A camera slides into the belly of a survey aeroplane from the front. It needs a stop at the rear, and something to strap it to.

- The stop stands between a floor and a deck 46 mm apart, each 3 mm thick, with a slot of 20.3 × 3.3 mm on the centre line.
- The largest camera is 60 mm wide, 41 mm high and 102 mm long, weighs 300 g and rests on the floor.
- A strap 20 mm wide and 1.2 mm thick goes round the camera's length and round the stop.
- Side plates stand 33 mm either side of the centre line.
- Load: the camera at 4 g, 12 N, pushing back or pulling forward through the strap.
- Dry, indoors to the airframe; 3,000 a year.

The stop is a flat frame of 3 mm birch plywood, laser-cut, 60 mm wide and 46 mm high. A 20 mm tab at top and bottom goes through the deck and the floor, so it can't tip before the glue sets.

Its width equals the largest camera's, so the strap runs straight along the camera's flanks and round the frame's edges. To each side plate 3 mm remain, enough for the 1.2 mm strap.

A window of 44 × 30 mm removes nearly half the area and leaves a border 8 mm wide. The strap's 12 N is shared by the two uprights. Taken as a beam 46 mm long, each sees 6 × 46 / 4 = 69 N mm. On an 8 × 3 mm section that is about 6 MPa, a small part of what birch plywood carries.

The model, in FreeCAD:

```python
"""Rear former. The camera's stop, between floor and deck; the strap passes round its edges.

It lies flat on z = 0, with y up. FLOOR_Z and DECK_Z are the undersides of floor and deck, measured from the aeroplane's own zero, 46 below the floor."""

import FreeCAD as App
import Part
from FreeCAD import Vector

PLY = 3
TAB = 20
FLOOR_Z = 46
DECK_Z = 95
CAMERA = (102, 60, 41)


def plywood(width, length, y):
    return Part.makeBox(width, length, PLY, Vector(-width / 2, y - length / 2, 0))


height = DECK_Z - FLOOR_Z - PLY
middle = DECK_Z - height / 2
former = plywood(CAMERA[1], height, middle)
former = former.fuse(plywood(TAB, height + 2 * PLY, middle))
window = plywood(CAMERA[1] - 16, height - 16, middle)
corners = [e for e in window.Edges if e.BoundBox.ZLength > PLY / 2]
window = window.makeFillet(5, corners)

result = former.cut(window).removeSplitter()
Part.show(result)
```
